The spray tank on our drone is HDPE with a 3 mm wall, too rough from its own mould for a thread. We need a separate threaded neck for the drain at its lowest point, permanently tight.

Measure from the tank's outer face, downward. The tank has a 34 mm hole. The cap's seal must meet the neck at 19 mm. The cap has a coarse trapezoidal groove: 5 mm pitch, 38.6 mm across its floor and 34.6 mm across its crests, 2 mm wide at the floor, with 15 degree flanks. It should come off in under two turns and start without cross-threading. A strainer 28.6 mm across goes up through the neck, and its 2 mm rubber rim is the seal, squeezed to 1.6 mm by hand. Pressure is only the liquid's own head, under 0.05 bar. Pesticides, -10 to 40 °C. 1,500 a year.

Permanently tight in an HDPE tank means welded, and only HDPE welds well to HDPE. The neck is round so that it can be spin welded. A 2.5 mm spigot, 33.8 mm across, centres it in the hole, and a 46 mm flange lies on the wall. The spigot is short because this is a drain: in the 3 mm wall it ends 0.5 mm below the tank's floor. One of 8 mm would stand 5 mm above the floor, and round it, on some 98 cm² of sump floor, about 50 ml of pesticide would stay behind.

It is injection moulded with its thread. The ridge is 38 mm across, 2 mm deep and one and a half turns long, which leaves 0.3 mm of play all round in the cap. Its crest is 1.5 mm wide against the groove's 2 mm, so grit doesn't jam it. The last 4.5 mm of the neck is plain and guides the cap straight before the thread catches.

The bore of 29.2 mm passes the strainer with 0.3 mm to spare on each side. At the end the wall tapers to a sealing crest 0.5 mm wide. So little area sinks into the rubber under a light hand, which a broad face would not do.

The part in CadQuery (millimetres):

```python
"""Outlet neck, drawn upside down: z = 0 is the tank's outer face, on which the flange lies, and z points down toward the cap."""

import math
import cadquery as cq

NECK_FLANGE, NECK_SPIGOT, NECK_LAND, NECK_CREST = 3, 2.5, 0.5, 0.8  # the spigot ends below the tank's floor, so that the sump drains; the narrow crest seals
OUTLET_D = 38
OUTLET_END = 171
SUMP_Z = 190
NECK_BORE = 29.2
NECK_HEIGHT = SUMP_Z - OUTLET_END
THREAD_PITCH, THREAD_DEPTH = 5, 2  # a coarse trapezoidal thread
THREAD_TURNS = 1.5
THREAD_LEAD_IN = 1.5
THREAD_FLANK = 15
THREAD_CREST = 0.3
CAP_GASKET_SQUEEZED = 1.6


def tan(degrees):
    return math.tan(math.radians(degrees))


def neck_hole(d):
    return d - 4


def thread_turn(radius, depth, width, pitch, z, share=1):
    """One turn, or a share of it, of a right-hand trapezoidal ridge that is width wide at radius; it starts on +x at z."""
    foot = width / 2 + depth * tan(THREAD_FLANK)
    helix = cq.Wire.makeHelix(pitch, share * pitch, radius, cq.Vector(0, 0, z))
    return (
        cq.Workplane("XZ")
        .polyline([(radius - depth, z - foot), (radius, z - width / 2), (radius, z + width / 2), (radius - depth, z + foot)])
        .close()
        .sweep(helix, isFrenet=True)
    )


def thread_start(pitch):
    """The middle of the neck's ridge at its end by the flange, from the cap's gasket seat."""
    return -(THREAD_LEAD_IN + THREAD_TURNS) * pitch


radius, bore, spigot, root = OUTLET_D / 2, NECK_BORE / 2, neck_hole(OUTLET_D) / 2 - 0.1, OUTLET_D / 2 - THREAD_DEPTH
start = NECK_HEIGHT + CAP_GASKET_SQUEEZED + thread_start(THREAD_PITCH)
ring = (
    cq.Workplane("XZ")
    .polyline([(bore + 0.4, -NECK_SPIGOT), (spigot - 0.1, -NECK_SPIGOT), (spigot, 0), (radius + 4, 0), (radius + 4, NECK_FLANGE - 0.3), (root, NECK_FLANGE),
               (root, NECK_HEIGHT - NECK_CREST), (bore + NECK_LAND, NECK_HEIGHT), (bore, NECK_HEIGHT)])
    .close()
    .revolve(360, (0, 0), (0, 1))
)
for turn in range(math.ceil(THREAD_TURNS)):
    ring = ring.union(thread_turn(radius, THREAD_DEPTH + 0.3, THREAD_CREST * THREAD_PITCH, THREAD_PITCH, start + turn * THREAD_PITCH, min(THREAD_TURNS - turn, 1)))

result = ring
```
